Folding arm of a 101 g quadcopter, carrying one geared rotor. Datum: fold axis, x toward the rotor, z = 0 on the fork's lower face. Millimetres.

1. Fork: 5.8 high. Its lower post, 3.7 across, reaches z 4.2; an upper post of 5.5 fills the rest.
2. Rotor axis at x 37.5: 1.5 × 4 × 2 ball bearings, gear above z 6.4. Gear and pinion centres are 6.75 apart. Motor: 8 × 20, shaft up.
3. A spring tooth presses on the hub 118° from the arm's line, on one side when open, on the other when folded. It must click in and hold the arm on its stop.
4. The open stop is a radial face 65° off the arm's line, 5 to 6.6 out, on either side by corner. The arm folds 124° from there, until its other flank lies along a second stop.
5. An underside cover screws on at (42.5, ±6), and its two 1.35 pegs enter the arm at (4.3, ±4.5). It carries a light board, 10 × 6.2 × 0.8, at x 17 with its top at z 3, which the arm holds down. A cap, 22.4 across, clips on above.
6. Two 0.9 and two 0.6 wires leave beside the hub.
7. Thrust 0.37 N, torque 9 mN·m. 400,000 a year.

Gear centres, bearings and hinge must keep their places relative to each other, so one ABS moulding holds them all. The beam is a channel open below, with a 1.2 mm roof and 1.0 mm walls, and the wires lie inside it. Being symmetrical, it fits any corner.

The hub is 5.6 mm high and 9.4 mm across, with a stepped bore for the two posts. Two notches 1.3 mm deep are moulded into it. Each lies 4.5° past its stop, so the tooth rests on a flank and keeps pushing.

The bearings press into both ends of a 7.8 mm tower, which sets their centres 5.8 mm apart. Seats are 4.1 mm with four small ribs standing in to 3.95; the ribs crush and the tower isn't stretched. The motor's 8.2 mm socket has ribs to 7.9 for the same reason. Holes in the pod's floor let the propeller's air down to the motor. Slots beside two posts take the cap's clips.

The part in build123d (millimetres):

```python
"""Arm. Origin: on the fold axis at the level of the drone's feet, so the brief's z = 0, the fork's lower face, is z = 26 here."""

from functools import cache
from math import atan2, copysign, cos, hypot, pi, radians, sin, tan
from build123d import *

WALL, DRAFT = 1.0, 1.0
CUT = Mode.SUBTRACT
ARM_LENGTH = 37.5
ARM_ANGLE = 34
FOLD = 90 + ARM_ANGLE
Z_SEAM = 26
Z_FRAME = 33
PLATE = 1.2
END_PLAY = 0.1
Z_PLATE = Z_FRAME - PLATE
Z_ARM_BOTTOM, Z_ARM_TOP = Z_SEAM + END_PLAY, Z_PLATE - END_PLAY
Z_ARM_SEAM, Z_ARM_ROOF = Z_ARM_BOTTOM + WALL, Z_ARM_TOP - PLATE
Z_POD_BOTTOM = 22
Z_POD_TOP = 35.6
SMALL_PILOT = 1.1
SMALL_BOSS = 3.0
LARGE_BOSS = 3.6
HUB_R, NECK, NECK_HALF = 4.7, 28, 5.1
POST_D = 5.5
Z_POST = 30.2
RUNNING = 0.25
BUTT_R = 7.1
BUTT_ANGLE = 65
WIRE_GAP, COVER_PEG, COVER_PEG_D = (3.9, 6, 2.8), (4.3, 4.5), 1.35  # the gap's from x, to x and half width
NOTCH_R, NOTCH_HALF, NOTCH_FLANK, NOTCH_LEAD, CREST_R = 3.4, 1.1, 25, 4.5, 0.5
POD_D = 24
HOOK_R, HOOK_WIDTH, HOOK_T, HOOK_BARB, HOOK_PLAY, Z_CATCH = 9.2, 2.6, 0.9, 0.4, 0.28, 26
MODULE = 0.3
PINION_TEETH = 9
GEAR_TEETH = 36
CENTRES = MODULE * (PINION_TEETH + GEAR_TEETH) / 2
MOTOR_D = 8
MOTOR_X = ARM_LENGTH - CENTRES
CRUSH = 0.1
CRUSH_RIB = 0.8
BEARING_D = 4
BEARING_WIDTH = 2
TOWER_D, Z_TOWER_BOTTOM, Z_TOWER_TOP = 6.2, 24.6, 32.4
SEAT_D, SEAT_RIB, PRESS = 4.1, 0.5, 0.05  # four crush ribs grip each bearing, and the tower stays unstressed
POD_SCREWS, Z_POD_SCREW = [(ARM_LENGTH + 5, s * 6) for s in (1, -1)], Z_POD_BOTTOM + 1.2
LIGHT_X = 17
BOARD_T = 0.8
Z_LIGHT = Z_ARM_SEAM + WALL + 0.08
MOTOR_WIRE_D = 0.9
WIRE_SQUEEZE = 0.1
MOTOR_FORK_X = 19


def slope(angle):
    return tan(radians(angle))


def polar(r, angle, z=0):
    return Vector(r * cos(angle), r * sin(angle), z)


def turned(x, y, angle):
    return tuple(Vector(x, y).rotate(Axis.Z, angle))[:2]


def closed(runs):
    """The face inside a chain of points and three-point arcs, joined by straight lines."""
    edges = []
    for run, after in zip(runs, runs[1:] + runs[:1]):
        if len(run) == 3:
            edges.append(Edge.make_three_point_arc(*run))
        edges.append(Edge.make_line(run[-1], after[0]))
    return Face(Wire(edges))


def rounded(corners, least=0.3):
    """A plan from corners (x, y, radius); it gives its sketch at any height and inset, with no radius under the least."""
    if sum(a[0] * b[1] - b[0] * a[1] for a, b in zip(corners, corners[1:] + corners[:1])) < 0:
        corners = corners[::-1]

    def sketch(z, inset=0):
        runs = []
        for (x0, y0, _), (x, y, r), (x1, y1, _) in zip(corners[-1:] + corners, corners, corners[1:] + corners[:1]):
            before = atan2(y - y0, x - x0)
            turn = (atan2(y1 - y, x1 - x) - before + pi) % (2 * pi) - pi
            inward = before + turn / 2 + pi / 2
            corner = Vector(x, y, z) + polar(inset / cos(turn / 2), inward)
            radius = copysign(max(r - inset * copysign(1, turn), least), turn)
            centre = corner + polar(radius / cos(turn / 2), inward)
            runs.append([centre - polar(radius, inward + k * turn / 2) for k in (-1, 0, 1)] if r else [corner])
        return closed(runs)
    return sketch


def oblong(x0, x1, y0, y1, r=0):
    return rounded([(x0, y0, r), (x1, y0, r), (x1, y1, r), (x0, y1, r)])


def drafted(plan, z0, z1, inset=0, draft=DRAFT, mode=Mode.ADD):
    """The plan, raised or sunk from z0 to z1 and narrowing on its way."""
    return loft([plan(z0, inset), plan(z1, inset + abs(z1 - z0) * slope(draft))], ruled=True, mode=mode)


def peg(at, d, z0, z1, draft=DRAFT, mode=Mode.ADD):
    """A round boss or cored hole, d across at z0 and narrowing toward z1."""
    height, up = abs(z1 - z0), copysign(1, z1 - z0)
    with Locations(Plane((*at, z0), x_dir=(1, 0, 0), z_dir=(0, 0, up))):
        standing = (Align.CENTER, Align.CENTER, Align.MIN)
        if draft:
            return Cone(d / 2, d / 2 - height * slope(draft), height, align=standing, mode=mode)
        return Cylinder(d / 2, height, align=standing, mode=mode)


def bore(at, d, z0, z1, lead=0, draft=0):
    """A hole from its mouth at z0, with a lead-in chamfer."""
    peg(at, d, z0, z1, draft, CUT)
    if lead:
        peg(at, d + 2 * lead, z0, z0 + copysign(lead * 1.5, z1 - z0), 45, CUT)


def crush_ribs(at, d, rib, z0, z1):
    """Four round ribs in a bore, whose crests lie on the diameter d."""
    for k in range(4):
        x, y = turned((d + rib) / 2, 0, 45 + 90 * k)
        peg((at[0] + x, at[1] + y), rib, z0, z1, 0)


def section(points, plane=Plane.XZ):
    return Face(Wire.make_polygon([plane.from_local_coords(p) for p in points]))


def wire_fork(at, gap, z0, z1, along=(1, 0, 0)):
    """Two prongs that squeeze wires between them, with a V for a mouth at z1."""
    lead = copysign(0.5, z1 - z0)
    plane = Plane((*at, 0), x_dir=Vector(0, 0, 1).cross(Vector(along)), z_dir=along)
    for s in (1, -1):
        prong = [(gap / 2, z0), (gap / 2 + 1.3, z0), (gap / 2 + 1.25, z1), (gap / 2 + 0.35, z1), (gap / 2, z1 - lead)]
        extrude(section([(s * across, z) for across, z in prong], plane), 0.6, both=True)


def top_edges(part):
    return part.edges().group_by(Axis.Z)[-1]


BUTT = turned(BUTT_R, 0, BUTT_ANGLE)
ROTOR, MOTOR = (ARM_LENGTH, 0), (MOTOR_X, 0)
COVER_PEGS = [(COVER_PEG[0], s * COVER_PEG[1]) for s in (1, -1)]
BEAM = rounded([(0, 0, 0), (BUTT[0], -BUTT[1], 0), (NECK, -NECK_HALF, 0), (NECK, NECK_HALF, 0), (*BUTT, 0)])
WIRE_WAY = oblong(WIRE_GAP[0], WIRE_GAP[1] + 0.3, -WIRE_GAP[2], WIRE_GAP[2])


def beam(x0, x1):
    """A length of the arm in plan."""
    half = lambda x: BUTT[1] + (NECK_HALF - BUTT[1]) * (x - BUTT[0]) / (NECK - BUTT[0])
    return rounded(both_ends(x0, half(x0), x1, half(x1)))


def both_ends(x0, half0, x1, half1, r0=0, r1=0):
    return [(x0, -half0, r0), (x1, -half1, r1), (x1, half1, r1), (x0, half0, r0)]


def hub_plan(z, inset=0):
    """The hub in plan, with the detent's two notches."""
    notch = rounded(both_ends(*(size for r in (NOTCH_R, HUB_R + 1) for size in (r, NOTCH_HALF + (r - HUB_R) * slope(NOTCH_FLANK)))))
    with BuildSketch() as plan:
        Circle(HUB_R - inset)
        for s in (1, -1):
            with Locations(Rot(0, 0, 180 + s * (FOLD / 2 + NOTCH_LEAD))):
                add(notch(0, -inset), mode=CUT)
        fillet([v for v in plan.vertices() if v.X < 0 and hypot(v.X, v.Y) > HUB_R - 0.2], CREST_R - inset)
    return Pos(0, 0, z) * plan.face()


def arm_hub():
    with BuildPart() as hub:
        drafted(hub_plan, Z_ARM_SEAM, Z_ARM_TOP, draft=0.6)
        extrude(hub_plan(Z_ARM_SEAM), Z_ARM_SEAM - Z_ARM_BOTTOM, dir=(0, 0, -1))
        revolve(section([(HUB_R - 0.5, Z_ARM_TOP), (HUB_R + 0.5, Z_ARM_TOP), (HUB_R + 0.5, Z_ARM_TOP - 1.5)]), Axis.Z, mode=CUT)  # lead-in for the tooth
    return hub.part


@cache
def make_arm():
    with BuildPart() as arm:
        drafted(BEAM, Z_ARM_SEAM, Z_ARM_TOP)
        fillet(top_edges(arm).sort_by(SortBy.LENGTH)[-2:], 0.9)
        add(arm_hub())
        peg(ROTOR, POD_D, Z_ARM_SEAM, Z_POD_TOP, 0.6)
        # hollow from below and from above
        drafted(beam(WIRE_GAP[1] - WALL, NECK + 1), Z_ARM_SEAM, Z_ARM_ROOF, WALL, mode=CUT)
        drafted(WIRE_WAY, Z_ARM_BOTTOM, Z_ARM_ROOF, mode=CUT)
        peg(ROTOR, POD_D - 2 * WALL, Z_ARM_SEAM, Z_ARM_ROOF, mode=CUT)
        peg(ROTOR, POD_D - 2.2, Z_POD_TOP, Z_ARM_TOP, mode=CUT)
        # the hub runs on the fork's lower post and its upper one
        bore((0, 0), LARGE_BOSS + RUNNING, Z_ARM_BOTTOM, Z_POST, 0.2, 0.6)
        bore((0, 0), POST_D + RUNNING, Z_ARM_TOP, Z_POST - RUNNING, 0.2)
        for at in COVER_PEGS:
            bore(at, COVER_PEG_D + 0.1, Z_ARM_SEAM, Z_ARM_ROOF, 0.15, 0.6)
        # ribs on the light board, bosses for the cover
        for y in (2.4, -2.4):
            drafted(oblong(LIGHT_X - 1.5, LIGHT_X + 4, y - 0.5, y + 0.5), Z_ARM_ROOF, Z_LIGHT + BOARD_T)
        wire_fork((MOTOR_FORK_X, 0), 2 * (MOTOR_WIRE_D - WIRE_SQUEEZE), Z_ARM_ROOF, Z_LIGHT + BOARD_T + 0.05)  # keeps the hinge's pull off the motor's terminals
        for at in POD_SCREWS:
            peg(at, SMALL_BOSS + 0.2, Z_ARM_ROOF, Z_POD_SCREW + WALL)
            bore(at, SMALL_PILOT, Z_POD_SCREW + WALL, Z_ARM_ROOF, 0.15)
        # bearing tower and motor socket
        peg(ROTOR, TOWER_D, Z_ARM_TOP, Z_TOWER_TOP, 0.6)
        peg(ROTOR, TOWER_D, Z_ARM_ROOF, Z_TOWER_BOTTOM, 0.6)
        peg(MOTOR, MOTOR_D + 2 * PLATE, Z_ARM_ROOF, Z_ARM_SEAM)
        bore(MOTOR, MOTOR_D + 0.2, Z_TOWER_BOTTOM, Z_ARM_ROOF, draft=0.6)
        crush_ribs(MOTOR, MOTOR_D - CRUSH, CRUSH_RIB, Z_ARM_ROOF, Z_ARM_SEAM + 0.3)
        bore(MOTOR, 4.2, Z_ARM_ROOF, Z_ARM_TOP)
        for mouth, way in ((Z_TOWER_TOP, -1), (Z_TOWER_BOTTOM, 1)):
            bore(ROTOR, SEAT_D, mouth, mouth + way * BEARING_WIDTH, 0.1)
            crush_ribs(ROTOR, BEARING_D - PRESS, SEAT_RIB, mouth + way * BEARING_WIDTH, mouth + way * 0.3)
        peg(ROTOR, BEARING_D - 0.8, Z_TOWER_BOTTOM, Z_TOWER_TOP, 0.6, CUT)
        for s in (1, -1):  # the cap's hooks pass through slots and catch under two posts
            left, right = ARM_LENGTH - HOOK_WIDTH / 2, ARM_LENGTH + HOOK_WIDTH / 2
            drafted(oblong(left, right, s * (HOOK_R - 1.28), s * (HOOK_R - 0.03)), Z_ARM_ROOF, Z_CATCH, draft=0.6)
            back = HOOK_R + HOOK_BARB + HOOK_T + HOOK_PLAY
            slot = [(HOOK_R, Z_ARM_ROOF), (back, Z_ARM_ROOF), (back, Z_ARM_TOP), (HOOK_R - 0.4, Z_ARM_TOP), (HOOK_R, Z_ARM_TOP - 0.6)]
            extrude(section([(s * y, z) for y, z in slot], Plane.YZ.offset(ARM_LENGTH)), HOOK_WIDTH / 2 + 0.15, both=True, mode=CUT)
        # the propeller's wash comes in at the cap and goes down through these to the motor
        drafted(oblong(ARM_LENGTH + 4.3, ARM_LENGTH + 9.6, -3, 3, 1), Z_ARM_TOP, Z_ARM_ROOF, mode=CUT)
        for s in (1, -1):
            for x, y in ((-3.9, 7.2), (0.6, 5.4)):
                bore((ARM_LENGTH + x, s * y), 3, Z_ARM_TOP, Z_ARM_ROOF)
    return arm.part


result = make_arm()
```
